Under the overhanging front of a stainer's control console a gap opens into the mains bay; this part shuts it against fingers and gives the console's lower edge something to stand on. The console's 3 mm skin ends 121 mm above the bench, with its outer face 29.5 mm in front of the top edge of a plinth, which is at 118 mm and leans forward by 13.5°. Measured to the right from the inner face of the chassis wall, whose lower edge is 125 mm above the bench here, the plinth's back is flat up to 119.5 mm, where its corner radius begins, and the console's outer side is at 130 mm with a 12 mm corner radius; the plinth is 1.5 mm sheet and has two 3.4 mm holes for M3 screws, at 20 and 100 mm and 8 mm down the slope from its top edge; the console is screwed to the wall, so little weight arrives; 400 a year.

The gap is a strip about 30 mm deep, open towards the bench, with 230 V behind it. A small angle of 1.5 mm steel closes it, laser cut, folded once and powder coated.

One leg lies level with its top at 121 mm, right under the console's edge. It stops about 1 mm inside the console's outer face at front and side, so its cut edge stays out of sight while some 2 mm of the 3 mm skin stands on it. Its front corner has an 11 mm radius to follow the console's 12 mm.

The other leg runs 17 mm down the plinth's back. The bend is 76.5°, so the leg lies flat on the leaning sheet. It is only 119 mm long and ends 0.5 mm before the plinth's corner radius; a longer one would ride up on the curve and stand off.

Two 4.2 mm holes in this leg take M3 clinch nuts, so the screws go in from the front, through the plinth.

CAD program (build123d, mm):

```python
"""Console floor. Shuts the mains bay under the console, and carries the console's edge.

The origin is the whole machine's: x runs from its rear to the front, y from its left end to the right,
z up from the bench. The chassis wall's inner face is at y = 955.
"""

import math
from collections import namedtuple
from build123d import *

CHASSIS_T = 2
PANEL_T = 1.5
COVER_T = 1
HOOD_T = 4
ARM_T = 2.5
BOARD_T = 1.6
WIDTH = 1090
BASE_Z, BASE_TOP, WAIST_Z, WAIST_INSET = 12, 14, 121, 15
REAR_X = 1.5
LEFT_OUT = 30
LEFT_IN = 32
RIGHT_IN = 955
BROW = (565, 285)
CHIN = (604, WAIST_Z)
EDGE_R = 12
PLINTH_X = 549
PLINTH_LEAN = 13.5
DOCK_PIN_Y = -23
HINGE = (164, 437)
HOOD_LEAN = 18
LEAF_T = 1.5
STRUT_Y = 43
STRUT_FOOT = (180, 258)
STRUT_ARM = 54
BAR_UP = 17
BAR_BACK = LEAF_T + HOOD_T
BAR_SIDE = 20
BAR_HOLES = [(75 + 140 * k, BAR_UP) for k in range(7)]
PITCH, STATIONS = 56, 13
STATION_Y = [70 + PITCH * k for k in range(STATIONS)]
EXIT_Y = STATION_Y[0]
LOAD_Y = STATION_Y[-1]
REAR_ROW = 268
FRONT_ROW = 438
STEP_Z = 192
DECK_Z = 215
LEDGE_Z = 248
SHELF_Z = 291
TUB_REAR = 171
TUB_FRONT = 535
DIVIDER_Y = 713
TROUGH_LONG = 133
TROUGH_WALL = 2
ROOT_R = TROUGH_WALL / 2
VALVE_Y = 300
FEED_Z = 98
FAN_AT = (260, 240)
OVEN_Y = (DIVIDER_Y + CHASSIS_T, LOAD_Y + 24)
FAN_HOLES = [(x, y) for x in (-35.75, 35.75) for y in (-35.75, 35.75)]
BOARD_AT = (330, 965, 110)
BOARD_HOLES = [(x, y) for x in (5, 80, 155) for y in (5, 95)]
SENSOR_HOLES = [(0, -4), (0, 4)]
LUG_T = 1
CLIP_T = 2.4
SUPPLY_AT, STAND_HALF, HEATER_AT = (180, 1045, BASE_TOP + 40), 90, (TUB_REAR - CHASSIS_T, LOAD_Y - 1, 124)
DRAWER_HALF = 38
CARRIER_HALF = TROUGH_LONG / 2 + ROOT_R + CHASSIS_T
FRONT_BACK = FRONT_ROW + CARRIER_HALF
FRONT_HOLES = [(y, z) for y in (-10, 10) for z in (132, 156)]
SLIDE_X, SLIDE_Z, SLIDE_LONG, SLIDE_T = 398, 163, 400, 9.5
SLIDE_FIXED, SLIDE_MOVING, SLIDE_WEB = (-40, 30, 95), (-5, 80), 1.5
TOWER_X = 414
TOWER_Y = (126, 182)
BRIDGE_Y = (184, 254)
BEAM_Z = (304, 319)
BRIDGE_MID = 219
X_RAIL = 60
Y_RAIL = 199
LIFT_Z = 282
SADDLE_T = 13
LIFT_T = 27
TRAVEL = {"X": (-13, 680), "Y": (-148, 26), "Z": (0, 145)}
RAIL_HOLES = {"X": (-27.5, 147.5, 347.5, 522.5, 697.5), "Y": (-161, -61, 39), "Z": (-15, 10, 135, 160)}
BLOCK_LONG, BLOCK_HIGH, BLOCK_HOLES = 45.4, 13, [(x, y) for x in (-10, 10) for y in (-10, 10)]  # MGN12H
ARM_BACK = TOWER_Y[1] - CHASSIS_T - BLOCK_HIGH - LIFT_T
MOTOR_HOLES = [(x, y) for x in (-15.5, 15.5) for y in (-15.5, 15.5)]  # NEMA 17
BELT_OFF = 18
BELT_UP = 16
BELT_R = 10
CLAMP_HOLES = [(-17, 9), (17, 9)]
WHEELS = {"X": (-102, 720), "Y": (-202, 80)}  # pulley and idler, from the block
LEAD_AT = (TOWER_X - 21, 153, 463)
ROLLER_AT = (540, BRIDGE_MID, LEDGE_Z + 8)
CHAIN_R = 25
CHAIN_WALL = 1.5
CHAIN_HOLES = [(0, -6), (0, 6)]
X_ANCHOR = (143, 600, 362)
Y_ANCHOR = (383, 248, 365)
POST_Y = 230
X, Y, Z = Vector(1, 0, 0), Vector(0, 1, 0), Vector(0, 0, 1)
CUT = Mode.SUBTRACT
VIEWS = {"x": (Plane.YZ, X), "y": (Plane.XZ, Y), "z": (Plane.XY, Z)}


def at(origin, z_dir=Z, x_dir=None):
    return Plane(origin, x_dir=x_dir, z_dir=z_dir).location


def on(place, *point):
    return (place * Pos(*point)).position


def side(corner, y):
    return Vector(corner[0], y, corner[1])


plinth_face = Location((PLINTH_X, 0, BASE_Z), (0, PLINTH_LEAN, 0))
hood_wall = Location(side(HINGE, 0), (0, HOOD_LEAN, 0))
roof = Location((0, 0, 468), (0, 12, 0))
strut_head, strut_foot = on(hood_wall, STRUT_ARM, STRUT_Y, BAR_UP), side(STRUT_FOOT, STRUT_Y)
guides = {"X": at((X_RAIL, BRIDGE_MID, SHELF_Z), Z, Y), "Y": at((TOWER_X, Y_RAIL, BEAM_Z[1]), Z, X),
          "Z": at((TOWER_X, TOWER_Y[1] - CHASSIS_T, LIFT_Z), -Y, Z)}
rail_ends = {a: (low - BLOCK_LONG / 2, high + BLOCK_LONG / 2) for a, (low, high) in TRAVEL.items()}
pulleys, idlers = ([guides[a] * Pos(WHEELS[a][k], BELT_OFF + BELT_R, BELT_UP) for a in "XY"] for k in (0, 1))
pulleys[1] *= Rot(180, 0, 0)
motors = [*(place * Pos(0, 0, -18) for place in pulleys), at(LEAD_AT, -Z, X)]
clamps = [guides[a] * Pos(0, BELT_OFF, BLOCK_HIGH) for a in "XY"]
lead_nut = Pos(*LEAD_AT[:2], LIFT_Z - 15)
slides = [at((SLIDE_X, EXIT_Y - DRAWER_HALF, SLIDE_Z), Y, X), at((SLIDE_X, LOAD_Y + DRAWER_HALF, SLIDE_Z), -Y, X)]
sensors = [guides["X"] * Pos(rail_ends["X"][0] - 5, 14), guides["Y"] * Pos(rail_ends["Y"][0] - 5, 14),
           guides["Z"] * Pos(rail_ends["Z"][1] + 5, 14), *(place * Pos(-SLIDE_LONG / 2 - 5, 0) for place in slides)]
board = at(BOARD_AT, Y, -X)
chain_ends = [at(X_ANCHOR, Z, -Y), at((X_ANCHOR[0], POST_Y + 5, X_ANCHOR[2] + 2 * CHAIN_R), Z, -Y),
              at(Y_ANCHOR, -Y, -X), at((TOWER_X + 30, Y_ANCHOR[1] - 2 * CHAIN_R, Y_ANCHOR[2]), -Y, -X)]
clips = [at((300, 235, BEAM_Z[1]), Z, X), at((120, 205, BEAM_Z[1]), Z, -X), at((135, 925, X_ANCHOR[2]), Z, -Y),
         at((30, LEFT_OUT, 149), -Y, X)]
EARTHED = [("right_wall", Y, (45, RIGHT_IN, 50), CHASSIS_T), ("rear_panel", X, (REAR_X, 1050, 50), PANEL_T),
           ("right_panel", -Y, (40, WIDTH - WAIST_INSET, 50), PANEL_T)]
Row = namedtuple("Row", "kind through into way spots grip", defaults=[None])
CLEARANCE, THREAD_PITCH = {3: 3.4, 3.5: 4.5, 4: 4.5, 5: 5.5}, {3: 0.5, 4: 0.7, 5: 0.8, 6: 1}
PILOT, CLINCH_HOLE, COUNTERSINK = 2.8, {3: 4.2, 4: 5.4, 6: 8.7}, 2.3


def row(kind, through, into, place, spots, high, grip=None):
    """Screws that go down a place's z, with their heads at that height."""
    return Row(kind, through, into, -Plane(place).z_dir, [on(place, x, y, high) for x, y in spots], grip)


SCREWS = {
    "dock": Row("Sunk screw M4x20", ["dock_plate", "base", "left_wall"], None, Z, [(x, 43, 0) for x in (60, 270, 480)], 16),
    "right wall": Row("Screw M4x6", ["base"], "right_wall", Z, [(x, 968, BASE_Z) for x in (80, 270, 460)], 4),
    "dock pin": Row("Cap screw M6x25", [], "dock_plate", -X, [(488, DOCK_PIN_Y, BASE_Z / 2)]),
    **{f"earth {piece}": Row("Screw M4x8", [piece], None, way, [spot], t + LUG_T) for piece, way, spot, t in EARTHED},
    "supply": row("Screw M4x6", ["supply_stand"], None, at(SUPPLY_AT, -Z, X), [(-75, 0), (75, 0)], CHASSIS_T),
    "stand": Row("Screw M4x6", ["base"], "supply_stand", Z,
                 [(SUPPLY_AT[0] + way * (STAND_HALF + 16), SUPPLY_AT[1], BASE_Z) for way in (-1, 1)], 4),
    "board": row("Screw M3x6", [], None, board, BOARD_HOLES, BOARD_T),
    "oven": Row("Screw M4x6", ["oven_well"], "divider", -Y,
                [(REAR_ROW + way * (TROUGH_LONG / 2 + 11), OVEN_Y[0] + PANEL_T, z) for way in (-1, 1) for z in (146, 172)], 3.5),
    "heater": row("Screw M4x6", [], "tub", at(HEATER_AT, -X, Y), [(-37, 0), (37, 0)], 2, 4),
    "deck front": Row("Screw M4x6", ["tub"], "deck", -X, [(TUB_FRONT + 2, y, DECK_Z - 13) for y in (810, 930)], 4),
    "deck rear": Row("Screw M4x6", ["tub"], "deck", X, [(TUB_REAR - 2, y, STEP_Z - 16) for y in (810, 930)], 4),
    "blank cover": Row("Screw M3x6", ["blank_cover"], "shelf", -Z, [(88, y, SHELF_Z + COVER_T) for y in (800, 930)], 3),
    "beam": row("Cap screw M3x18", ["bridge_beam"], None, guides["X"], BLOCK_HOLES, BLOCK_HIGH + 15),
    "saddle": row("Cap screw M3x16", ["saddle"], None, guides["Y"], BLOCK_HOLES[::2], BLOCK_HIGH + SADDLE_T),
    "chain driver": row("Cap screw M3x18", ["chain_driver", "saddle"], None, guides["Y"], BLOCK_HOLES[1::2], BLOCK_HIGH + SADDLE_T + CHASSIS_T),
    "chain post": row("Screw M4x10", ["chain_post"], "bridge_beam", Pos(108, POST_Y, BEAM_Z[1]), [(0, -8), (0, 8)], CHASSIS_T),
    "chain anchor": row("Screw M4x10", ["chain_anchor"], "bridge_beam", Pos(*Y_ANCHOR[:2], BEAM_Z[1]), [(-14, -15), (2, -15)], CHASSIS_T),
    **{f"chain end {k}": row("Screw M3x6", [], piece, place, CHAIN_HOLES, CHAIN_WALL, CHAIN_WALL + CHASSIS_T)
       for k, (piece, place) in enumerate(zip(("hinge_beam", "chain_post", "chain_anchor", "chain_driver"), chain_ends), 1)},
    "lift block": row("Cap screw M3x30", ["lift_block"], None, guides["Z"], BLOCK_HOLES, BLOCK_HIGH + LIFT_T),
    "lead nut": Row("Screw M3x10", [], "lift_block", Z, [on(lead_nut, 0, y, -3.5) for y in (-8, 8)]),
    "hook": Row("Screw M3x8", ["hook_arm"], "lift_block", Y, [(TOWER_X + x, ARM_BACK - ARM_T, LIFT_Z) for x in (-11, -31)]),
    "tower": Row("Screw M4x12", ["tower_plate"], "saddle", Y, [(TOWER_X + x, TOWER_Y[1] - 2, BEAM_Z[1] + 19) for x in (-19, 19)]),
    "tower cover": Row("Screw M3x6", ["tower_cover"], "tower_plate", Y,
                       [(TOWER_X + x, TOWER_Y[0], z) for x, z in ((-16, 251), (16, 251), (27, 490))], 3),
    "motor bracket": Row("Screw M4x12", [], "bridge_beam", -Z, [(170, y, BEAM_Z[1] + 2) for y in (217, 241)]),
    "leg": Row("Screw M4x25", ["leg"], "bridge_beam", -X, [(549, BRIDGE_MID + y, 311.5) for y in (-18, 18)]),
    "end block": Row("Screw M4x25", ["leg"], "end_block", -X, [(549, BRIDGE_MID + y, 338) for y in (-18, 18)]),
    "roller": Row("Screw M5x16", [], "leg", X, [ROLLER_AT]),
    "bridge cover": Row("Screw M3x6", ["bridge_cover"], "bridge_beam", -Y, [(x, BRIDGE_Y[1] + 1, 311.5) for x in (200, 360, 520)]),
    "cover end": Row("Screw M3x8", ["bridge_cover"], "end_block", Y, [(528, BRIDGE_Y[0], 353)]),
    "bridge strip": Row("Screw M3x6", ["bridge_strip"], "bridge_beam", Y, [(x, BRIDGE_Y[0] - 1, 313) for x in (180, 528)]),
    "anchor clip": row("Screw M4x10", [], "bridge_beam", clips[0], [(0, 0)], CLIP_T),
    "bridge clip": row("Screw M4x10", [], "bridge_beam", clips[1], [(0, 0)], CLIP_T),
    "beam clip": row("Screw M4x8", [], "hinge_beam", clips[2], [(0, 0)], CLIP_T, CLIP_T + CHASSIS_T),
    "link clip": row("Screw M4x8", ["left_wall"], None, clips[3], [(0, 0)], CLIP_T, CLIP_T + CHASSIS_T),
    "valve": Row("Screw M4x6", ["rear_panel"], None, X, [(REAR_X, VALVE_Y + y, FEED_Z) for y in (-22.5, 22.5)]),
    "fan": Row("Screw M4x35", ["rear_panel"], None, X, [(REAR_X - 2, FAN_AT[0] + y, FAN_AT[1] + z) for y, z in FAN_HOLES], 28.5),
    **{f"rear {piece}": Row("Screw M4x6", ["rear_panel"], piece, X, [(REAR_X, y, z) for y in (90, 500, 900)], 3.5)
       for piece, z in (("base", 25), ("tub", 178), ("shelf", 303))},
    "roof": row("Screw M3x6", ["top_cover"], "hinge_beam", roof, [(148, y) for y in (60, 925)], 0, 3.5),
    "roof rear": Row("Screw M3x6", ["top_cover"], "rear_panel", X, [(0, y, 455) for y in (90, 500, 900)], 3),
    "fascia": Row("Screw M3x6", ["tub"], "fascia", X, [(BROW[0] - 2, y, 267) for y in (130, 180, 430, 680, 930)], 3.5),
    **{f"plinth {piece}": Row(kind, ["plinth"], piece, -Plane(plinth_face).x_dir, [on(plinth_face, 0, y, up) for y in (150, 650, 900)], grip)
       for piece, kind, up, grip in (("base", "Screw M4x6", 14, 3.5), ("fascia", "Screw M3x6", 101, 3))},
    "console floor": Row("Screw M3x6", ["plinth"], "console_floor", -Plane(plinth_face).x_dir, [on(plinth_face, 0, y, 101) for y in (975, 1055)], 3),
    "cap": Row("Tapping screw 3.5x13", ["left_wall"], "cheek_cap", -Y, [(25, LEFT_IN, 445), (120, LEFT_IN, 418)]),
    "nose": Row("Tapping screw 3.5x13", ["left_wall"], "cheek_nose", -Y, [(550, LEFT_IN, 195), (595, LEFT_IN, 215)]),
    "console": Row("Screw M4x10", ["right_wall", "console"], None, Y,
                   [(x, RIGHT_IN, z) for x, z in ((80, 415), (260, 368), (380, 319), (490, 274))], 5.8),
    "left panel": Row("Screw M4x6", ["left_panel"], "base", Y, [(x, WAIST_INSET, 24) for x in (66, 483)], 3.5),
    "right panel": Row("Screw M4x6", ["right_panel"], "base", -Y, [(x, WIDTH - WAIST_INSET, 24) for x in (66, 483)], 3.5),
    **{f"{hand} rear": Row("Screw M3x6", [f"{hand}_panel"], "rear_panel", X, [(0, y, z) for z in (190, 410)], 3)
       for hand, y in (("left", 13), ("right", WIDTH - 13))},
    "hinge": Row("Screw M4x6", ["fixed_leaf"], "hinge_beam", -X, [(HINGE[0], 95 + 200 * k, HINGE[1] - 15) for k in range(5)], 3.5),
    "hood": Row("Screw M4x30", ["moving_leaf"], None, Plane(hood_wall).x_dir, [on(hood_wall, 0, *c) for c in BAR_HOLES], BAR_BACK + BAR_SIDE),
    "strut foot": Row("Screw M4x25", ["left_wall"], "strut_boss", -Y, [strut_foot + Y * 4.4]),
    "strut head": Row("Screw M4x20", [], "hood_bracket", Y, [strut_head - Y * 4.2]),
}
for k, (a, bed, mount) in enumerate(zip("XYZ", ("shelf", "bridge_beam", "tower_plate"), ("shelf", "motor_bracket", "tower_plate"))):
    holes, ends = [(x, 0) for x in RAIL_HOLES[a]], [(rail_ends[a][0] - 4.25, -10), (rail_ends[a][1] + 4.25, -10)]
    thin = a != "Y"
    joined = ([bed], None) if thin else ([], bed)
    SCREWS[f"{a} rail"] = row(f"Cap screw M3x{8 if thin else 10}", [], bed, guides[a], holes, 3.5, thin * 5.5)
    SCREWS[f"{a} stops"] = row("Cap screw M5x8", *joined, guides[a], ends, 0, thin * CHASSIS_T)
    SCREWS[f"{a} sensor"] = row("Screw M3x14", *joined, sensors[k], SENSOR_HOLES, 8, thin * 10)
    SCREWS[f"{a} motor"] = row("Screw M3x6", [mount], None, motors[k], MOTOR_HOLES, CHASSIS_T)
for a, place, piece in zip("XY", clamps, ("bridge_beam", "saddle")):
    SCREWS[f"{a} clamp"] = Row("Screw M3x10", [], piece, -Plane(place).y_dir, [on(place, x, 5, z) for x, z in CLAMP_HOLES])
for k, (name, y, wall) in enumerate((("exit", EXIT_Y, "left_wall"), ("load", LOAD_Y, "deck"))):
    SCREWS[f"{name} slide"] = row("Screw M3x6", [], wall, slides[k], [(x, 0) for x in SLIDE_FIXED], SLIDE_WEB, SLIDE_WEB + CHASSIS_T)
    SCREWS[f"{name} carrier"] = row("Screw M3x6", [f"{name}_carrier"], None, slides[k], [(x, 0) for x in SLIDE_MOVING], SLIDE_T + CHASSIS_T)
    SCREWS[f"{name} sensor"] = row("Screw M3x14", [wall], None, sensors[3 + k], SENSOR_HOLES, 8, 10)
    SCREWS[f"{name} front"] = Row("Sunk screw M3x6", [f"{name}_carrier"], f"{name}_front", X,
                                  [(FRONT_BACK - CHASSIS_T, y + v, z) for v, z in FRONT_HOLES], 3.5)


def outline(corners):
    with BuildSketch(mode=Mode.PRIVATE) as sketch:
        Polygon(*[c[:2] for c in corners], align=None)
        for c in corners:
            if len(c) > 2:
                fillet(sketch.vertices().sort_by_distance((*c[:2], 0))[0], c[2])
    return sketch.face()


def beside(corners, by):
    """The corners of a line to the left of the given one, by one distance or by one for each edge."""
    points = [complex(*c[:2]) for c in corners]
    ways = [(b - a) / abs(b - a) for a, b in zip(points, points[1:])]
    by = by if isinstance(by, list) else [by] * len(ways)
    mitres = [(s * b - t * a) / (b / a).imag for a, b, s, t in zip(ways, ways[1:], by, by[1:])]
    moved = [p + m for p, m in zip(points, [1j * ways[0] * by[0], *mitres, 1j * ways[-1] * by[-1]])]
    return [(p.real, p.imag) for p in moved]


def folded(corners, t):
    """The section of a sheet to the left of the corners; inside radii are t unless given."""
    near, far = list(corners), beside(corners, t)
    for k in range(1, len(corners) - 1):
        a, b, c = (complex(*p[:2]) for p in corners[k - 1:k + 2])
        r, left = (*corners[k], t)[2], ((c - b) / (b - a)).imag > 0
        near[k], far[k] = (*near[k][:2], r + t * left), (*far[k], r + t * (not left))
    return near + far[::-1]


def prism(view, corners, start, end, mode=Mode.ADD, place=Location()):
    plane, way = VIEWS[view]
    extrude(place * Pos(way * start) * plane.location * outline(corners), end - start, on(place, *way) - place.position, mode=mode)


def turned(profile, mode=Mode.ADD):
    return revolve(Plane.XZ * outline(profile), Axis.Z, mode=mode)


def oblong(us, vs):
    return [(us[0], vs[0]), (us[1], vs[0]), (us[1], vs[1]), (us[0], vs[1])]


def screw_size(kind):
    return [float(v) for v in kind.split()[-1].lstrip("M").split("x")]


def screw_holes(piece):
    """The clearance, pilot and tapped holes that the screws ask of this piece."""
    for kind, through, into, way, spots, grip in SCREWS.values():
        d, long = screw_size(kind)
        if kind.startswith("Sunk") and piece == through[0]:
            rim, bore = COUNTERSINK * d / 2, CLEARANCE[d] / 2
            profile = [(0, 0), (rim, 0), (bore, rim - bore), (bore, long), (0, long)]
        elif piece in through:
            profile = oblong((0, CLEARANCE[d] / 2), (0, long))
        elif piece == into and grip:
            profile = oblong((0, CLINCH_HOLE[d] / 2), (0, long))
        elif piece == into and d in THREAD_PITCH:
            core, deep = (d - THREAD_PITCH[d]) / 2, long + 1.5
            profile = [(0, 0), (d / 2, 0), (d / 2, deep), (core, deep), (core, deep + 2), (0, deep + 2 + 0.6 * core)]
        elif piece == into:
            profile = [(0, 0), (PILOT / 2, 0), (PILOT / 2, long + 1), (0, long + 1 + 0.3 * PILOT)]
        else:
            continue
        hole = turned(profile, Mode.PRIVATE)
        with Locations(*[at(spot, way) for spot in spots]):
            add(hole, mode=CUT)


def flat(place, x, z):
    """A point of a slanted place, as a corner in side view."""
    point = on(place, x, 0, z)
    return point.X, point.Z


def behind_plinth(top):
    """A flange that lies on the back of the plinth, from its tip up to that height."""
    tip = flat(plinth_face, -PANEL_T, 93)
    return tip, (tip[0] + (top - tip[1]) * math.tan(math.radians(PLINTH_LEAN)), top)


under = WAIST_Z - PANEL_T
with BuildPart() as piece:
    prism("y", folded([*behind_plinth(under), (CHIN[0] - 1, under)], PANEL_T), RIGHT_IN, WIDTH - 16)
    prism("z", [(578, RIGHT_IN), (CHIN[0] - 1, RIGHT_IN), (CHIN[0] - 1, WIDTH - 6, EDGE_R - 1), (578, WIDTH - 6)], under, WAIST_Z)
    screw_holes("console_floor")

result = piece.part
```
